A small boot covers the place where a belt runs into the underside of a cable stripper's large pulley. This is its inner side, which also carries the boot on a leg of the stand. From the pulley's axis, y to the rear and z up, the leg's flat outer face spans y = 20 to 60, with M6 nuts at y = 40, z = −225 and −255. The boot's sheet steel rim has a 180 mm outside radius from 37° to 50° below the horizontal, then runs straight on for 135 mm, forward and down, to (12, −225). Belt and pulley meet near (70, −157). The load is the boot's weight and a knock; 300 are made a year.

The sheet has to close the wedge between belt and pulley and reach the leg's nuts, so one flat laser cutting in 3 mm S235 does both, welded to the rim before painting.

Its lower and rear edge is the rim's own curve, which makes the rim easy to place for welding. The top edge runs level at z = −108, nearly 50 mm above the nip, and the front corner lies more than 100 mm ahead of it, rounded to 16 mm. That guards the nip from the side only. The boot is open in front, where belt and pulley enter, and the sheet's front edge crosses the belt just 90 mm ahead of the nip, so a hand can still reach in. It can also come over the top edge, as the pulley runs some 50 mm clear of the sheet. The belt guard's designer is therefore asked for a lower guard that completes the enclosure of both pulleys and the whole belt, whose lower run alone lies open for some 330 mm from this edge down to the small pulley. Closed on both sides, it has to run from the belt guard and tray down to z = −395, forward to y = −400 and 110 mm out from the leg's face, which clears the small pulley through its 75 mm of tensioning travel. It laps this sheet ahead of the leg, where the sheet is left plain for it. The machine must not run without it.

The nuts are below the rim. An ear 32 mm wide therefore runs down past it to z = −271, with two 6.6 mm holes. The upper screw is then 24 mm under the rim, in the open, and a spanner reaches it with the boot in place. The ear lies flat on the leg, and two screws keep the boot from turning. A knock sets the thickness. Nothing holds the sheet above the upper screw, so a push down on the boot's outer side, 88 mm out, bends the ear there. In 1.5 mm sheet like the rim's, its 32 mm wide section would have a modulus of 12 mm³, and DC01 that yields at 140 MPa would give way at about 20 N. In 3 mm S235, 48 mm³ at 235 MPa holds to about 130 N. The rim keeps its width, so the boot's outer side stands 1.5 mm further out, away from the pulley. The screws are M6 × 16, as 3 mm of sheet, 4 mm of leg and a 5 mm nut would leave a 12 mm screw no thread to spare.

The part in CadQuery (millimetres):

```python
"""Nip guard cheek. Its ear is bolted to the leg below the rim, where a spanner reaches.

Drawn flat, with the pulley's axis at the origin: x is the brief's y, to the rear, and y is its z, up.
"""

import math
import cadquery as cq

STAND_REAR = 60
LEG = 40
ROLLER_Z = 660
PLATE_CORNER = 4
NIP_CHEEK = 3  # S235, thicker than the rim: the ear alone takes a knock on the boot
BELT_GUARD = (ROLLER_Z, 180, 56, 122, 22)
NIP_START = -50
NIP_END = -37
NIP_TAIL = 135
NIP_BOLT_Y, NIP_BOLT_Z, NIP_EDGE = STAND_REAR - LEG / 2, (405, 435), 16
CLEAR = {4: 4.5, 5: 5.5, 6: 6.6, 8: 9, 10: 11, 12: 13.5}


def sin(degrees):
    return math.sin(math.radians(degrees))


def cos(degrees):
    return math.cos(math.radians(degrees))


def nip_point(angle, inset=0, along=0):
    """A point of the nip guard's rim, on its round or so far along its tail."""
    r = BELT_GUARD[1] - inset
    return (r * cos(angle) + along * sin(angle), r * sin(angle) - along * cos(angle))


def nip_side():
    """Covers the wedge between belt and pulley."""
    top, mouth = nip_point(NIP_END), nip_point(NIP_START, 0, NIP_TAIL)
    front = nip_point(NIP_START, (mouth[1] - top[1]) / sin(NIP_START), NIP_TAIL)
    return (
        cq.Workplane("XY")
        .moveTo(*top)
        .threePointArc(nip_point((NIP_START + NIP_END) / 2), nip_point(NIP_START))
        .lineTo(*mouth)
        .lineTo(*front)
        .close()
        .extrude(NIP_CHEEK)
        .edges("|Z and <X")
        .fillet(NIP_EDGE)
    )


low = NIP_BOLT_Z[0] - NIP_EDGE - ROLLER_Z
ear = (
    cq.Workplane("XY", origin=(NIP_BOLT_Y, low, 0))
    .box(2 * NIP_EDGE, nip_point(NIP_START)[1] - low, NIP_CHEEK, centered=(True, False, False))
    .edges("|Z")
    .fillet(PLATE_CORNER)
)
holes = (
    cq.Workplane("XY")
    .pushPoints([(NIP_BOLT_Y, z - ROLLER_Z) for z in NIP_BOLT_Z])
    .circle(CLEAR[6] / 2)
    .extrude(NIP_CHEEK)
)
cheek = nip_side().union(ear).cut(holes)

result = cheek
```
